This is the lift-out dirt container of a pool robot, 30,000 a year: 300 L/min comes up through its floor, must leave through 250 µm mesh in its walls, and leaves behind up to 1 kg of wet dirt. Taking the centre of its floor's underside as datum, a fixed riser with a mouth of 20 x 124 mm, 24.5 x 128.5 mm outside, stands 8 mm up into it, centred 12 mm ahead; two rails carry the floor, and a rubber lip round the riser seals against its underside 5 mm outside the mouth; at the floor the bay is free from 49 mm behind to 64 mm ahead, of which a flange with its screws and their bosses, 76 to 95 mm up, leaves 56 mm, and it widens toward its mouth, 129 to 141 mm up, to about 157 mm long and 217 mm wide at the front. A separate hood closes the top and is held at two ledges 161 mm up, 14 mm ahead and 90 mm to each side, which a thumb must free, and a 140 x 40 mm rubber flap on three screws 52 mm apart closes the inlet against dirt falling back.

Flow through the mesh settles the walls. Each end has eight windows and each side four, together about 335 cm², so 5 L/s passes at 0.15 m/s. The mesh lies on the inner faces, where the flow presses it against the bars. It is placed on the mould's core and the ABS is moulded over its edges, which leaves no joint for dirt to pass.

The floor is 94 x 158 mm with 2.2 mm walls. The walls lean out by 3 degrees, so the basket draws off its core, lifts out freely and empties easily. A rim at the top carries the hood.

Over the riser stands a chimney with the flap's seat on top, 19 mm above the datum and 17 mm above the inner floor; the flap's screw bosses stand behind it. The first 0.16 L of settled dirt, at most a third of a full load, lies beside the inlet; more than that covers the flap, which keeps it from falling back.

Two blades 20 mm wide and 2.2 mm thick hold the hood by 1.5 mm barbs. Bending one clear over its 24 mm length strains it by about 1 %, which ABS stands repeatedly.

CAD program (FreeCAD, mm):

```python
"""Basket. The origin is the robot's, on the ground: x points forward, y to the left, z up. The brief's datum lies at (-86, 0, 27)."""

import math
import FreeCAD as App
import Part
from FreeCAD import Vector

WALL = 3
HULL = [
    [(-227, 0, 25), (-226, 0, 50), (-222, 0, 72), (-213, 0, 94), (-209, 0, 107), (-204, 0, 120), (-198, 0, 135), (-191, 0, 156), (-184, 0, 174), (-176, 0, 196), (-162, 0, 235)],
    [(-227, 62, 25), (-226, 63, 50), (-220, 61, 72), (-211, 60, 94), (-207, 58, 107), (-201, 56, 119), (-196, 54, 135), (-187, 49, 156), (-181, 45, 174), (-172, 41, 196), (-156, 34, 235)],
    [(-229, 107, 25), (-228, 107, 51), (-223, 106, 71), (-204, 106, 98), (-198, 101, 109), (-191, 96, 121), (-183, 89, 137), (-174, 79, 157), (-167, 74, 174), (-159, 68, 196), (-143, 58, 235)],
    [(-229, 129, 25), (-228, 130, 51), (-223, 130, 70), (-198, 126, 88), (-184, 121, 104), (-173, 114, 119), (-163, 105, 137), (-152, 92, 158), (-147, 89, 175), (-139, 85, 196), (-125, 75, 235)],
    [(-240, 162, 25), (-239, 161, 50), (-233, 156, 71), (-193, 144, 83), (-168, 130, 97), (-153, 119, 114), (-139, 110, 135), (-127, 102, 160), (-123, 98, 176), (-118, 93, 197), (-110, 86, 235)],
    [(-155, 176, 25), (-117, 170, 55), (-87, 152, 87), (-72, 137, 107), (-69, 131, 118), (-69, 125, 132), (-70, 118, 147), (-71, 111, 164), (-72, 109, 179), (-73, 106, 199), (-74, 101, 235)],
    [(-37, 181, 25), (-28, 172, 66), (-25, 151, 97), (-27, 138, 116), (-28, 132, 125), (-29, 125, 138), (-29, 119, 152), (-29, 115, 167), (-29, 112, 183), (-29, 110, 201), (-29, 106, 235)],
    [(47, 180, 25), (48, 171, 78), (48, 151, 113), (49, 138, 130), (50, 132, 139), (50, 126, 151), (50, 122, 164), (50, 119, 176), (50, 117, 190), (50, 116, 205), (50, 112, 235)],
    [(140, 180, 25), (128, 170, 83), (114, 152, 127), (111, 138, 146), (112, 131, 154), (113, 123, 166), (114, 117, 179), (114, 113, 193), (115, 111, 203), (115, 109, 213), (116, 108, 235)],
    [(243, 164, 25), (245, 164, 84), (226, 157, 125), (179, 143, 155), (158, 133, 161), (150, 122, 171), (147, 113, 184), (144, 108, 197), (142, 103, 207), (140, 100, 215), (137, 97, 235)],
    [(233, 131, 25), (231, 132, 84), (226, 132, 114), (207, 129, 136), (192, 122, 152), (178, 113, 168), (165, 107, 183), (156, 105, 197), (154, 102, 205), (151, 99, 215), (147, 94, 235)],
    [(233, 105, 25), (231, 106, 84), (226, 103, 116), (215, 100, 137), (206, 99, 154), (195, 97, 168), (181, 97, 183), (171, 96, 197), (168, 94, 205), (164, 91, 215), (158, 88, 235)],
    [(233, 85, 25), (231, 85, 84), (228, 82, 116), (217, 80, 136), (211, 81, 151), (206, 81, 167), (194, 83, 182), (187, 83, 196), (182, 82, 204), (178, 80, 214), (170, 76, 235)],
    [(233, 59, 25), (231, 59, 84), (229, 58, 116), (218, 55, 135), (215, 54, 149), (212, 54, 165), (205, 56, 181), (200, 54, 194), (195, 53, 203), (189, 51, 212), (181, 48, 235)],
    [(233, 28, 25), (231, 28, 84), (229, 28, 116), (220, 27, 135), (216, 27, 149), (212, 27, 165), (207, 27, 181), (204, 27, 195), (200, 27, 203), (194, 26, 212), (186, 25, 235)],
    [(233, 0, 25), (231, 0, 84), (229, 0, 116), (219, 0, 135), (216, 0, 149), (212, 0, 165), (207, 0, 181), (203, 0, 195), (199, 0, 203), (193, 0, 212), (185, 0, 235)],
]
SCOOP_BACK = [((189, 0, 168), 0, -0.02), ((189, 0, 192), -0.05, -1.1), ((189, 32, 190), -0.5, -1.1), ((189, 56, 168), -0.7, -0.2)]
SCOOP_FLOOR = [((189, 0, 149), 0, -2), ((178, 103, 179), 0.7, -1.57)]
SCOOP_BLEND, RIDGE_BLEND = 9, 5
SEAM = [(-260, 153), (-190, 156), (-124, 160), (-27, 168), (48, 177), (110, 191), (145, 199), (165, 204), (190, 206), (260, 206)]
LID_EDGE, LID_LEAN = (-27, 168), 5  # the leaning plane at the bay's front
HOOD_DEPTH = 9.5
SMALL_PILOT = 2.3
SMALL_BOSS = 6
INTAKE_X = (-84, -64)
INTAKE_HALF = 62
FLAP_LONG = 140
FLAP_SCREWS = (-52, 0, 52)
FLAP_X = -94
BASKET_X, BASKET_HALF, BASKET_Z, BASKET_DRAFT, BASKET_WALL = (-133, -39), 79, 27, 3, 2.2  # at its floor
CHIMNEY_Z = 46
WINDOW_ROWS, MESH_THICK, MESH_CORNER = ((50, 92), (99, 147)), 0.3, 2
END_MESH, SIDE_MESH = (145, 105), (81, 105)
CATCH_X, CATCH_Y, CATCH_Z, CATCH_WIDE, CATCH_THICK = -72, 90.3, (164, 188.3, 199), 20, 2.2  # its outer face; its root, barb and tip
CATCH_BARB = 1.5
HOOD_STOPS = [(-35.5, -33.3, 89, 96, 173), (-173.4, -171.2, 8, 16, 162)]  # x, x, y, y, top

XZ = App.Rotation(Vector(1, 0, 0), 90)  # (u, v) to (x, z)
YZ = App.Rotation(Vector(1, 1, 1), 120)  # (u, v) to (y, z)


def slope(degrees):
    return math.tan(math.radians(degrees))


def outline(points, radius=0):
    """A flat face through corners (u, v), or (u, v, radius)."""
    corners, n = [Vector(p[0], p[1], 0) for p in points], len(points)
    arcs = []
    for k, p in enumerate(points):
        corner = corners[k]
        r = p[2] if len(p) > 2 else radius
        if not r:
            arcs.append((corner,))
            continue
        a = (corners[k - 1] - corner).normalize()
        b = (corners[(k + 1) % n] - corner).normalize()
        half = a.getAngle(b) / 2
        middle = (a + b).normalize() * (r / math.sin(half) - r)
        arcs.append((corner + a * (r / math.tan(half)), corner + middle, corner + b * (r / math.tan(half))))
    edges = []
    for k, arc in enumerate(arcs):
        if len(arc) == 3:
            edges.append(Part.Arc(*arc).toShape())
        edges.append(Part.LineSegment(arc[-1], arcs[(k + 1) % n][0]).toShape())
    return Part.Face(Part.Wire(edges))


def along_x(face, x0, x1):
    return face.transformed(App.Placement(Vector(x0, 0, 0), YZ).toMatrix()).extrude(Vector(x1 - x0, 0, 0))


def along_y(face, y0, y1):
    return face.transformed(App.Placement(Vector(0, y0, 0), XZ).toMatrix()).extrude(Vector(0, y1 - y0, 0))


def along_z(face, z0, z1):
    return face.translated(Vector(0, 0, z0)).extrude(Vector(0, 0, z1 - z0))


def halved(points, closed=False):
    """The control polygon of the same cubic spline with twice as many points."""
    n, out = len(points), []
    for k, p in enumerate(points):
        inner = closed or 0 < k < n - 1
        out.append((points[k - 1] + p * 6 + points[(k + 1) % n]) / 8 if inner else p)
        if closed or k < n - 1:
            out.append((p + points[(k + 1) % n]) / 2)
    return out


def spline(points):
    """A cubic spline with these control points."""
    spans = len(points) - 3
    curve = Part.BSplineCurve()
    curve.buildFromPolesMultsKnots(points, [4] + [1] * (spans - 1) + [4], [float(k) for k in range(spans + 1)], False, 3)
    return curve.toShape()


def lesser(a, b, blend):
    """The lesser of two sizes, rounded off where they are within blend of each other."""
    return min(a, b) - max(blend - abs(a - b), 0) ** 2 / (4 * blend)


def scooped(p):
    """A point of the robot's outer skin, set back into the hollow in its nose."""
    backs, floor = ([x + dy * (abs(p.y) - y) + dz * (p.z - z) for (x, y, z), dy, dz in planes] for planes in (SCOOP_BACK, SCOOP_FLOOR))
    back = backs[0]
    for other in backs[1:]:
        back = lesser(back, other, SCOOP_BLEND)
    front = -lesser(-back, lesser(-floor[0], -floor[1], SCOOP_BLEND), SCOOP_BLEND)
    return Vector(lesser(p.x, front, max(RIDGE_BLEND, (p.z - 165) / 2)), p.y, p.z)  # the hollow's edge softens upward


def flanks(depth=0.0):
    """The solid inside the robot's outer skin, depth under its surface."""
    columns = [[Vector(*p) for p in c] for c in HULL]
    columns += [[Vector(p.x, -p.y, p.z) for p in c] for c in columns[-2:0:-1]]
    rings = [halved(ring, True) for ring in zip(*(halved(halved(c)) for c in columns))]
    rings = [[*ring[:15], *map(scooped, halved(ring, True)[30:91]), *ring[46:]] for ring in rings]  # finer round the nose
    wires, last, n = [], len(rings) - 1, len(rings[0])
    for j, ring in enumerate(rings):
        points = []
        for k, p in enumerate(ring):
            inward = (ring[(k + 2) % n] - ring[k - 2]).cross(rings[min(j + 1, last)][k] - rings[max(j - 1, 0)][k])
            inward.normalize()
            if j in (0, last):
                inward = Vector(inward.x, inward.y, 0)
            bay = min(max(min(p.z - 110, 70 - p.x) / 30, 0), 1)  # only round the filter bay is more than a wall taken off
            points.append(p + inward * (depth - max(depth - WALL - 0.5, 0) * (1 - bay)))
        points = points[n // 2:] + points[:n // 2]  # each ring starts and ends at the nose
        start = (points[-1] + points[0] * 4 + points[1]) / 6
        wires.append(Part.Wire([spline([start, (points[0] * 2 + points[1]) / 3, *points[1:], (points[0] * 2 + points[-1]) / 3, start])]))
    return Part.makeLoft(wires, True, False, False, 8)


def under_seam(lift=0.0):
    points = [Vector(x, z + lift, 0) for x, z in SEAM]
    line = Part.BSplineCurve()
    line.interpolate(points)
    rest = Part.makePolygon([points[-1], Vector(SEAM[-1][0], -40, 0), Vector(SEAM[0][0], -40, 0), points[0]])
    return along_y(Part.Face(Part.Wire([line.toShape(), *rest.Edges])), -230, 230)


def rounded(x0, x1, y0, y1, r, grow=0.0):
    return outline([(x0 - grow, y0 - grow), (x1 + grow, y0 - grow), (x1 + grow, y1 + grow), (x0 - grow, y1 + grow)], max(r + grow, 0.3) if r else 0)


def tub(x0, x1, y0, y1, r, z0, z1, draft=1.0, grow=0.0):
    """A block with round corners that has its size at z0 and narrows by the draft toward z1."""
    start = rounded(x0, x1, y0, y1, r, grow).OuterWire.translated(Vector(0, 0, z0))
    end = rounded(x0, x1, y0, y1, r, grow - abs(z1 - z0) * slope(draft)).OuterWire.translated(Vector(0, 0, z1))
    return Part.makeLoft([start, end], True, True)


def post(x, y, z0, z1, d, draft):
    """An upright pin or hole of diameter d at z0, which narrows by the draft toward z1."""
    length = abs(z1 - z0)
    pin = Part.makeCone(d / 2, d / 2 - length * slope(draft), length, Vector(x, y, z0), Vector(0, 0, z1 - z0))
    return pin.rotated(Vector(x, y, 0), Vector(0, 0, 1), 90)  # its seam edge lies along y, within the rib


def both(shapes):
    """Shapes of the left side with their mirror images."""
    return [s for shape in shapes for s in (shape, shape.mirror(Vector(0, 0, 0), Vector(0, 1, 0)))]


def behind_deck(shift=0.0):
    """All behind the leaning plane at the bay's front."""
    edge = lambda z: (LID_EDGE[0] + shift + (z - LID_EDGE[1]) * slope(LID_LEAN), z)
    return along_y(outline([(-300, 0), edge(0), edge(320), (-300, 320)]), -230, 230)


def hood_catch():
    """A blade with a barb over the hood's ledge, a lead-in, and a tab for the thumb."""
    y, (root, barb, tip) = CATCH_Y, CATCH_Z
    section = outline([(y - CATCH_THICK, root - 2), (y + 0.25, root - 2), (y, barb), (y + CATCH_BARB, barb), (y + CATCH_BARB - 0.05, barb + 0.8), (y - 0.1, barb + 4.5),
                       (y - 0.2, tip, 0.6), (y - CATCH_THICK + 0.36, tip, 0.6)])
    blade = along_x(section, CATCH_X - CATCH_WIDE, CATCH_X + CATCH_WIDE)
    return blade.common(tub(CATCH_X - CATCH_WIDE / 2, CATCH_X + CATCH_WIDE / 2, 80, 100, 0, root - 3, tip + 1))


def basket_shell(depth):
    return tub(*BASKET_X, -BASKET_HALF, BASKET_HALF, 6, BASKET_Z + depth, 175, -BASKET_DRAFT, -depth + depth * slope(BASKET_DRAFT))


def chimney(grow):
    return tub(*INTAKE_X, -INTAKE_HALF, INTAKE_HALF, 5, BASKET_Z - 1 + 2 * bool(grow), CHIMNEY_Z - BASKET_WALL + grow, 1, 3 + grow)


def basket_windows():
    """The bars that cut the two rows of windows in each wall."""
    middle = sum(BASKET_X) / 2
    across = [rounded(y - 15, y + 15, *row, 4) for row in WINDOW_ROWS for y in (-54, -18, 18, 54)]
    along = [rounded(middle + x - 17, middle + x + 17, *row, 4) for row in WINDOW_ROWS for x in (-20, 20)]
    return [*(along_x(f, BASKET_X[1] - 4, 40) for f in across), *(along_x(f, -260, BASKET_X[0] + 4) for f in across),
            *(along_y(f, BASKET_HALF - 4, 180) for f in along), *(along_y(f, -180, 4 - BASKET_HALF) for f in along)]


def mesh(size):
    wide, high = size
    return along_z(rounded(-wide / 2, wide / 2, -high / 2, high / 2, MESH_CORNER), 0, MESH_THICK)


def mesh_frame(turn):
    """On the inner face of the basket wall that faces that many degrees from +x."""
    z = (WINDOW_ROWS[1][1] + WINDOW_ROWS[0][0]) / 2
    half = (BASKET_HALF if turn % 180 else (BASKET_X[1] - BASKET_X[0]) / 2) + (z - BASKET_Z) * slope(BASKET_DRAFT) - BASKET_WALL
    middle = App.Placement(Vector(sum(BASKET_X) / 2, 0, z), App.Rotation(Vector(0, 0, 1), turn))
    return middle * App.Placement(Vector(half, 0, 0), App.Rotation(Vector(0, 1, 0), BASKET_DRAFT) * YZ)


def meshes():
    """The four sheets as they lie on the mould's core. The basket is moulded over them, and the flow presses them against its bars."""
    return [mesh(SIDE_MESH if turn % 180 else END_MESH).transformed(mesh_frame(turn).toMatrix()) for turn in range(0, 360, 90)]


basket = basket_shell(0).common(under_seam(-1))
rim = flanks(HOOD_DEPTH).common(under_seam()).common(behind_deck(-1.5)).cut(under_seam(-BASKET_WALL))
basket = basket.fuse(rim)
basket = basket.cut(basket_shell(BASKET_WALL))

# Catches and stops for the hood
stops = [tub(*plan, 0, top - 10, top) for *plan, top in HOOD_STOPS]
basket = basket.fuse(both([shape.cut(under_seam(-1)) for shape in (hood_catch(), *stops)]))

# The chimney over the intake, with a rib and bosses for its flap
rib = tub(FLAP_X - 1, FLAP_X + 1, 4 - FLAP_LONG / 2, FLAP_LONG / 2 - 4, 0, BASKET_Z + 1, CHIMNEY_Z, 0.55)
bosses = [post(FLAP_X, y, BASKET_Z + 1, CHIMNEY_Z, SMALL_BOSS + 0.2, 0.55) for y in FLAP_SCREWS]
rib = rib.fuse(bosses).removeSplitter()
basket = basket.fuse([chimney(BASKET_WALL), rib])
intake = along_z(rounded(*INTAKE_X, -INTAKE_HALF, INTAKE_HALF, 5), CHIMNEY_Z - 4, CHIMNEY_Z + 1)
basket = basket.cut([chimney(0), intake])
basket = basket.cut([post(FLAP_X, y, CHIMNEY_Z, BASKET_Z + 2.5, SMALL_PILOT + 0.1, 0.55) for y in FLAP_SCREWS])

basket = basket.cut(basket_windows())
basket = basket.cut(meshes())

result = basket
Part.show(result)
```
